Two of these carry a loaded refrigerator, one under each side; 6,000 a year. One part should serve left and right.

Datums: the rail's centreline, the cabinet front and the floor. Inward means toward the cabinet's middle.

- Underside at 20 mm high. The side panel's inner face is 35.9 outward.
- Front levelling foot, M8: 20 inward, 60 back. Rear foot, M5: on the centreline, 545 back.
- Compressor deck, M5: 20 inward, 430 and 510 back.
- Door hinge, M5 from the front: 22 either side at 43 high, and on the centreline at 33.
- Side panel's rear flange, M5 from behind: 22 outward, at 35 and 47 high.

Front and rear skins are 0.6 thick, with outer faces at 0 and 580. Insulation rests on the rail as far as 380 back; behind that it is free. Each foot carries 700 N. The hinge adds 150 N, 33.5 in front of the cabinet. Floors get mopped.

Both ends need an upright face for screws and the middle needs a flat one for feet, so the rail is a strip bent up at each end. It is 66 mm wide, 5 mm thick S235, laser cut, bent, tapped and zinc plated. The bends end at 30 high, so the holes at 33 and 35 start less than 3 mm above them and bending would pull them out of shape. Leave these out of the laser cutting and drill them after bending.

The free rear length sets the thickness. The foot pushes up at 545 between the insulation's end at 380 and the rear upstand at 577. The moment is 700 x 165 x 32 / 197 = 18.8 N m. Across the foot's screw hole that is 18,800 / (61 x 5² / 6) = 74 MPa. At half the thickness it would be about 295 MPa, beyond yield. Five millimetres also gives M5 threads one diameter of engagement, so no nuts are needed.

The upstands reach 54 mm high. The offset holes are repeated on both sides of the centreline, so the same rail fits left and right. The M8 foot takes a rivet nut in an 11 mm hole.

The part in OpenSCAD (millimetres):

```openscad
// Base rail. Carries a front foot, a rear foot and the compressor deck; its front end backs the hinge.

$fn = 96;

SIDES = [-1, 1];
DEPTH = 580;
BASE_Z = 20;
SKIN = 0.6;
REAR = DEPTH - SKIN;
HEAVY = 5;
BASE_X = 262;
BASE_W = 66;
FOOT_X = 242;
FOOT_Y = 60;
REAR_FOOT_Y = 545;
HINGE_SCREWS = [[-22, 43], [22, 43], [0, 33]];  // x from the base rail's middle, z
EDGE_X = BASE_X + HINGE_SCREWS[1][0];
RAIL_SCREW_Z = [35, 47];
HINGE_Z = 56;
DECK_BOLTS = [430, 510];

top = HINGE_Z - 2;
bend = 2 * HEAVY;  // outside radius; the inside radius is HEAVY
eps = 0.1;

// Holes from front to rear at places [x, z].
module bores(d, places, y = 0, length = DEPTH) {
    for (p = places)
        translate([p[0], y, p[1]])
            rotate([-90, 0, 0])
                cylinder(d = d, h = length);
}

// Hole up through the floor of the rail.
module floor_hole(d, x, y) {
    translate([x, y, BASE_Z - eps])
        cylinder(d = d, h = HEAVY + 2 * eps);
}

// Upright outline with its lower corners rounded to r about the bend centres.
module trough(r, top) {
    hull() {
        for (y = [SKIN + bend, REAR - bend])
            translate([y, BASE_Z + bend])
                circle(r);
        translate([SKIN + bend - r, BASE_Z + bend])
            square([REAR - SKIN - 2 * (bend - r), top - BASE_Z - bend]);
    }
}

// Bent sheet, open at the top.
module folded() {
    rotate([90, 0, 90])
        linear_extrude(height = BASE_W, center = true)
            difference() {
                trough(bend, top);
                trough(bend - HEAVY, top + 1);
            }
}

difference() {
    folded();
    bores(5, HINGE_SCREWS, length = 10);
    floor_hole(5, 0, REAR_FOOT_Y);
    for (s = SIDES) {  // the same rail serves left and right
        bores(5, [for (z = RAIL_SCREW_Z) [s * (EDGE_X - BASE_X), z]], DEPTH - 10, 10);
        floor_hole(11, s * (BASE_X - FOOT_X), FOOT_Y);  // M8 rivet nut
        for (y = DECK_BOLTS)
            floor_hole(5, s * (BASE_X - FOOT_X), y);
    }
}
```
